The fixed foot of a floor-mounted robot arm, in a misty, dusty foundry. Datum: floor and upright turning axis.

- Floor: four M16 anchors on a 335 mm square; two Ø12 locating holes, 100 ahead of the axis and 168 to each side.
- Slewing reducer: sits at height 72, pilot Ø160 x 4; nine M12 threads on Ø125, in threes 24° apart.
- Cable sleeve on the axis: flange Ø60, from height 56 to 72.
- Turntable: underside at 188.5. Its V-ring seal needs a Ø320 seat at height 180.5.
- A dog on the turntable, 22 mm wide, sweeps radii 183 to 210 down to height 168. It must be halted about 172° either side of front, at 34 kN.
- Rear connector plate: face 284 behind the axis; six M5 at heights 17 and 143, at 148, -17 and -148 sideways.
- Cables pass from the plate, under the reducer, to the sleeve. A saddle holds them at height 37, 120 from the axis at 225° (anticlockwise from the front, seen from above), by two M4 set 48 apart along the radius. A guide under the reducer's screws, at height 52, takes three M4 on Ø87.
- Grease: the reducer drains through an opening on Ø125, at 60°, to an M10 x 1 plug in the pedestal's side.
- Bottom pan: Ø330 x 2, against height 7; four M4 on Ø316.
- Zero: an upright Ø5 gauge pin, 202 behind the axis, enters a slot in the base and one in the turntable from the rear.
- Lifting: the whole robot, 268 kg, by four eyes on the base.
- Tilting moment: 4,900 N m in an emergency stop.
- 500 a year.

The base must join a reducer, a cable room and a stop in one stiff body, so it is sand cast in ductile iron round a single core. Foot, reducer seat, rim and connector face are then machined.

The pedestal is 350 mm across with a 13 mm wall. Its floor is 16 mm thick, raised to 20 under the reducer, and leaves a cable room below that opens into the rear box. The M12 screws go in from there. On the rough cored underside their heads would lose preload as it beds in, so each hole has a spot face Ø21. It is 2 mm deep, because a cored face can lie more than 1 mm out of place and a shallower cut could miss it. The heads then clamp 18 mm of iron, and the 35 mm screws reach 17 mm into the reducer.

Tilting about the front edge loads each rear anchor with 4,900 / 0.355 / 2 = 6.9 kN, well within an M16.

The stop lug behind the pedestal is 30 mm wide. With the 22 mm dog it takes up 26 mm at radius 197, or 7.6°, so contact comes at 172°. At its root, 34 kN x 27.5 mm over 6,900 mm³ gives about 135 MPa.

Four ears outside the anchors carry M12 threads for lifting eyes.

CAD program (CadQuery, mm):

```python
"""Base. The origin is on the floor, on the upright turning axis, which is called J1; X points to the front and Z up."""

import math
import cadquery as cq

DRAFT = 1.5  # castings and mouldings
SLOPE = math.tan(math.radians(DRAFT))
FOOT, FOOT_H = 375, 22
ANCHOR_PITCH, ANCHOR_D = 335, 18  # four M16 anchors
WASHER_SEAT = (32, FOOT_H - 2)  # diameter, height
EAR_X, EAR_Y, EAR_R = 147, 203, 19
LOCATOR_X, LOCATOR_Y, LOCATOR_D, LOCATOR_DEPTH = 100, 168, 12, 14  # two locating holes under the foot
PEDESTAL_R, PEDESTAL_H, PEDESTAL_WALL = 175, 187, 13
RIM_R, RIM_H = 152, 16  # the rim is widened inward for its seal
V_RING_R, V_GROOVE_W, V_GROOVE_H = 160, 10, 6.5  # seat of a V-ring VL 325
BOX_X, BOX_W, BOX_Z0, BOX_Z1, BOX_WALL = -284, 314, 10, 150, 13
BASE_FLOOR_Z0, BASE_FLOOR_Z1 = 52, 68
J1_SEAT_Z = 72  # face under the reducer's carrier
J1_SPOT_D, J1_SPOT_DEPTH = 21, 2  # spot faces under the heads of the reducer's screws, deep enough to clean up the cored floor
GASKET_GAP = 0.8
ZERO_D = 5
GREASE_WAY = 9
LEAD_IN = 0.4  # chamfer at the mouth of each seat in a casting
SLEEVE_R = 30
SLEEVE_SUNK = 16
THIN_T = 2
PLATE_T = 4
TRUNK_CLAMP = (120, 225, 37)  # radius, angle and height of the saddle where the loop round J1 begins


def polar(r, angle):
    return r * math.cos(math.radians(angle)), r * math.sin(math.radians(angle))


def ring(pcd, count, start=0):
    return [polar(pcd / 2, start + 360 * k / count) for k in range(count)]


def corners(w, h, x=0, y=0):
    return [(x + i * w / 2, y + j * h / 2) for i, j in ((1, 1), (-1, 1), (-1, -1), (1, -1))]


def turned(profile, radii=()):
    """A solid of revolution about Z from (radius, z) points; radii are (index of a point, fillet)."""
    half = cq.Sketch().polygon([*profile, profile[0]])
    for k, r in radii:
        half = half.reset().vertices(cq.selectors.NearestToPointSelector((*profile[k], 0))).fillet(r)
    return cq.Workplane("XZ").placeSketch(half.reset()).revolve()


def block(x0, x1, y0, y1, z0, z1, radius=0.0, taper=0.0):
    """A block with rounded upright corners; it shrinks on the way up by taper degrees."""
    plan = cq.Sketch().rect(x1 - x0, y1 - y0)
    if radius:
        plan = plan.vertices().fillet(radius).reset()
    return cq.Workplane(origin=((x0 + x1) / 2, (y0 + y1) / 2, z0)).placeSketch(plan).extrude(z1 - z0, taper=taper)


def blend(body, solid, radius):
    """Joins a solid to the body, with a fillet where they meet."""
    old = cq.Compound.makeCompound(body.edges().vals() + solid.edges().vals())

    def is_new(edge):
        return old.distance(cq.Vertex.makeVertex(*edge.positionAt(0.5).toTuple())) > 0.001

    return body.union(solid).edges().filter(is_new).fillet(radius)


PITCH = {3: 0.5, 4: 0.7, 5: 0.8, 6: 1, 8: 1.25, 10: 1.5, 12: 1.75}
CLEARANCE = {3: 3.4, 4: 4.5, 5: 5.5, 6: 6.6, 8: 9, 10: 11, 12: 13.5}


class Screws:
    """Like screws in one face. Each point is the mouth of a thread, with the frame's Z toward the head; grip is what they clamp, and through the length of an open thread."""

    def __init__(self, m, length, grip, frame, points, through=0, fine=0, drilled=0):
        self.m = m
        self.length = length
        self.grip = grip
        self.frame = frame
        self.points = points
        self.through = through
        self.fine = fine
        self.drilled = drilled  # where the hole goes on, as a grease way or to meet another

    @property
    def pitch(self):
        return self.fine or PITCH[self.m]

    @property
    def thread_depth(self):
        return self.through or math.ceil(self.length - self.grip + 2 * self.pitch)

    @property
    def drill_depth(self):
        return self.through or self.drilled or self.thread_depth + math.ceil(2.5 * self.pitch)


def holes(frame, points, d, z0, z1):
    """The cutters for a hole from z0 to z1 at each point of the frame."""
    return cq.Workplane(frame).workplane(offset=z0).pushPoints(points).circle(d / 2).extrude(z1 - z0)


def tapped(body, s):
    body = body.cut(holes(s.frame, s.points, s.m, -s.thread_depth, 0.5))
    if not s.through:
        body = body.cut(holes(s.frame, s.points, s.m - s.pitch, -s.drill_depth, 0))
    return body


DOWN = (0, 0, -1)
PANEL_AT = cq.Plane((BOX_X, 0, 0), (0, 0, 1), (-1, 0, 0))
PAN_AT = cq.Plane((0, 0, 7), (1, 0, 0), DOWN)
GUIDE_AT = cq.Plane((0, 0, BASE_FLOOR_Z0), (1, 0, 0), DOWN)
J1_AT = cq.Plane((0, 0, J1_SEAT_Z), (1, 0, 0), DOWN)
TRUNK_CLAMP_POINT = (*polar(*TRUNK_CLAMP[:2]), TRUNK_CLAMP[2])
TRUNK_CLAMP_AT = cq.Plane(TRUNK_CLAMP_POINT, (*polar(1, TRUNK_CLAMP[1]), 0), DOWN)
PANEL_SCREWS = Screws(5, 12, PLATE_T + GASKET_GAP, PANEL_AT, [(z, y) for z in (BOX_Z0 + 7, BOX_Z1 - 7) for y in (-148, -17, 148)])
PAN_SCREWS = Screws(4, 10, THIN_T, PAN_AT, ring(316, 4, 45))
EYE_THREADS = Screws(12, 20, 0, cq.Plane((0, 0, WASHER_SEAT[1]), (1, 0, 0), (0, 0, 1)), corners(2 * EAR_X, 2 * EAR_Y), WASHER_SEAT[1] + 0.5)  # for four lifting eyes DIN 580 M12, of 340 kg each
SADDLE_SCREWS = Screws(4, 10, THIN_T, TRUNK_CLAMP_AT, ring(48, 2))
GUIDE_SCREWS = Screws(4, 14, 6, GUIDE_AT, ring(87, 3))
J1_CARRIER_SCREWS = Screws(12, 35, J1_SEAT_Z - BASE_FLOOR_Z0 - J1_SPOT_DEPTH, J1_AT, [polar(62.5, a + b) for a in (0, 120, 240) for b in (-24, 0, 24)])
BASE_ZERO = (-202, 10)  # x and depth of the slot for the zero pin
BASE_PORT = Screws(10, 8, 0, cq.Plane((*polar(178, 60), 62), (0, 0, 1), (*polar(1, 60), 0)), [(0, 0)], fine=1, drilled=115.5)
DRAIN_WAY = (polar(62.5, 60), 15)


def box_plan(inset=0.0, back=0.0):
    """The connector box from above; it narrows to clear the rear anchors."""
    side = [(BOX_X - back, BOX_W / 2 + 2 - inset), (-216 - inset / 2, BOX_W / 2 + 2 - inset), (-180 - inset / 2, 122 - inset), (-60, 122 - inset)]
    points = [(x, -y) for x, y in side] + side[::-1]
    return (
        cq.Sketch()
        .polygon([*points, points[0]])
        .vertices(cq.selectors.BoxSelector((-230, -200, -1), (-170, 200, 1)))
        .fillet(24)
        .reset()
    )


def foot_plan(z):
    """The outline of the foot with its four ears, on a workplane at height z."""
    h, inner, outer = FOOT / 2, EAR_X - EAR_R, EAR_X + EAR_R
    # one quarter; lines and tangent arcs take turns
    quarter = [
        (h, h - 12), (h - 12, h),
        (outer + 8, h), (outer, h + 8),
        (outer, EAR_Y), (inner, EAR_Y),
        (inner, h + 14), (inner - 14, h),
    ]
    half = quarter + [(-x, y) for x, y in reversed(quarter)]
    points = half + [(-x, -y) for x, y in half]
    plan = cq.Workplane(origin=(0, 0, z)).moveTo(*points[-1])
    for start, end in zip(points[::2], points[1::2]):
        plan = plan.lineTo(*start).tangentArcPoint(end, relative=False)
    return plan.wire()


def base_outer():
    base = turned([(0, BOX_Z0), (PEDESTAL_R + SLOPE * (PEDESTAL_H - BOX_Z0), BOX_Z0), (PEDESTAL_R, PEDESTAL_H), (0, PEDESTAL_H)])
    # connector box
    box = cq.Workplane(origin=(0, 0, BOX_Z0)).placeSketch(box_plan(back=10)).extrude(BOX_Z1 - BOX_Z0, taper=DRAFT)
    base = blend(base, box.faces(">Z").edges().fillet(6), 10)
    # fixed lug of the J1 stop
    base = blend(base, block(-206, -160, -15, 15, BOX_Z1 - 5, PEDESTAL_H, 6, DRAFT), 4)
    # pad for the rating plate
    pad = block(FOOT / 2 - 37, FOOT / 2 - 1, -50, 50, BOX_Z0, 92, 8, DRAFT)
    base = blend(base, pad.faces(">Z").edges().fillet(4), 4)
    # foot, drafted both ways from BOX_Z0
    foot = foot_plan(BOX_Z0).extrude(FOOT_H - BOX_Z0, taper=DRAFT)
    base = blend(base, foot.faces(">Z").edges().fillet(3), 5)
    sole = foot_plan(0).extrude(BOX_Z0, taper=DRAFT).rotate((0, 0, 0), (1, 0, 0), 180).translate((0, 0, BOX_Z0))
    base = base.union(sole)
    return base.cut(cq.Workplane(origin=(BOX_X - 10, 0, 80)).box(20, 400, 200))


def bored(mouth, steps):
    """The cutter for a stepped bore about Z with a lead-in, from its mouth inward: (radius, z of the floor) for each step."""
    first = steps[0][0]
    profile, z = [(0, mouth + 0.5), (first + LEAD_IN + 0.5, mouth + 0.5)], mouth - LEAD_IN
    for r, floor in steps:
        profile, z = profile + [(r, z), (r, floor)], floor
    return turned(profile + [(0, z)])


def base_room():
    """The rooms above and below the pedestal's floor, and the box that joins them."""
    r = PEDESTAL_R - PEDESTAL_WALL
    upper = turned(
        [(0, J1_SEAT_Z + 4), (90, J1_SEAT_Z + 4), (96, BASE_FLOOR_Z1), (r, BASE_FLOOR_Z1), (r, PEDESTAL_H - 2 * RIM_H), (RIM_R, PEDESTAL_H - RIM_H), (RIM_R, PEDESTAL_H + 1), (0, PEDESTAL_H + 1)],
        radii=[(3, 12), (4, 12)],
    )
    lower = turned([(0, -1), (150, -1), (150, 22), (r, 32), (r, BASE_FLOOR_Z0), (0, BASE_FLOOR_Z0)], radii=[(4, 10)])
    inside = (
        cq.Workplane(origin=(-205, 0, (BOX_Z0 + BOX_Z1) / 2))
        .box(190, 284, BOX_Z1 - BOX_Z0 - 2 * BOX_WALL)
        .edges("|X")
        .fillet(10)
    )
    box = (
        cq.Workplane(origin=(0, 0, BOX_Z0))
        .placeSketch(box_plan(BOX_WALL + 3, 1))
        .extrude(BOX_Z1 - BOX_Z0)
        .intersect(inside)
        .cut(holes("XY", [(0, 0)], 2 * (r - 22), BASE_FLOOR_Z0 - 1, BASE_FLOOR_Z1 + 1))
    )
    # rib over the grease way
    rib = block(85, 170, -11, 11, 60, 73).rotate((0, 0, 0), (0, 0, 1), 60)
    # saddle, which widens upward to the pedestal's floor
    grow = 19 * math.tan(math.radians(5))
    saddle = (
        block(-34 - grow, 34 + grow, -10 - grow, 10 + grow, -19, 0, 5 + grow, 5)
        .rotate((0, 0, 0), (1, 0, 0), 180)
        .rotate((0, 0, 0), (0, 0, 1), TRUNK_CLAMP[1])
        .translate(TRUNK_CLAMP_POINT)
    )
    return upper.union(lower).union(box).cut(rib).cut(saddle)


BASE_THREADS = [PANEL_SCREWS, PAN_SCREWS, SADDLE_SCREWS, GUIDE_SCREWS, EYE_THREADS, BASE_PORT]
ANCHORS = corners(ANCHOR_PITCH, ANCHOR_PITCH)
LOCATORS = [(LOCATOR_X, s * LOCATOR_Y) for s in (1, -1)]

base = base_outer().cut(base_room())

# seats of the reducer and of the pan under the foot
base = base.cut(bored(4, [(80, 0), (SLEEVE_R, -SLEEVE_SUNK), (27, -20)]).translate((0, 0, J1_SEAT_Z)))
base = base.cut(bored(0, [(166, -7)]).rotate((0, 0, 0), (1, 0, 0), 180))

# anchors and washer seats
base = base.cut(holes("XY", ANCHORS, ANCHOR_D, -1, FOOT_H + 1))
base = base.cut(holes("XY", ANCHORS + EYE_THREADS.points, *WASHER_SEAT, FOOT_H + 3))

# groove of the V-ring
base = base.cut(
    cq.Workplane(origin=(0, 0, PEDESTAL_H - V_GROOVE_H))
    .circle(V_RING_R + V_GROOVE_W)
    .circle(V_RING_R)
    .extrude(V_GROOVE_H)
)

# locating holes
base = base.cut(holes("XY", LOCATORS, LOCATOR_D, -1, LOCATOR_DEPTH))
base = base.cut(holes("XY", LOCATORS, LOCATOR_D - 0.2, 0, LOCATOR_DEPTH + 1))

# slot for the zero pin
base = base.cut(
    cq.Workplane(origin=(BASE_ZERO[0] - 6, 0, PEDESTAL_H - BASE_ZERO[1]))
    .slot2D(12 + ZERO_D, ZERO_D)
    .extrude(BASE_ZERO[1] + 1)
)

# screws of the reducer's carrier, with their spot faces
grip = J1_CARRIER_SCREWS.grip
base = base.cut(holes(J1_AT, J1_CARRIER_SCREWS.points, CLEARANCE[J1_CARRIER_SCREWS.m], -0.5, grip + 0.5))
base = base.cut(holes(J1_AT, J1_CARRIER_SCREWS.points, J1_SPOT_D, grip, grip + J1_SPOT_DEPTH + 1))

for screws in BASE_THREADS:
    base = tapped(base, screws)
base = base.cut(holes("XY", DRAIN_WAY[:1], GREASE_WAY, J1_SEAT_Z - DRAIN_WAY[1], J1_SEAT_Z + 1))

result = base
```
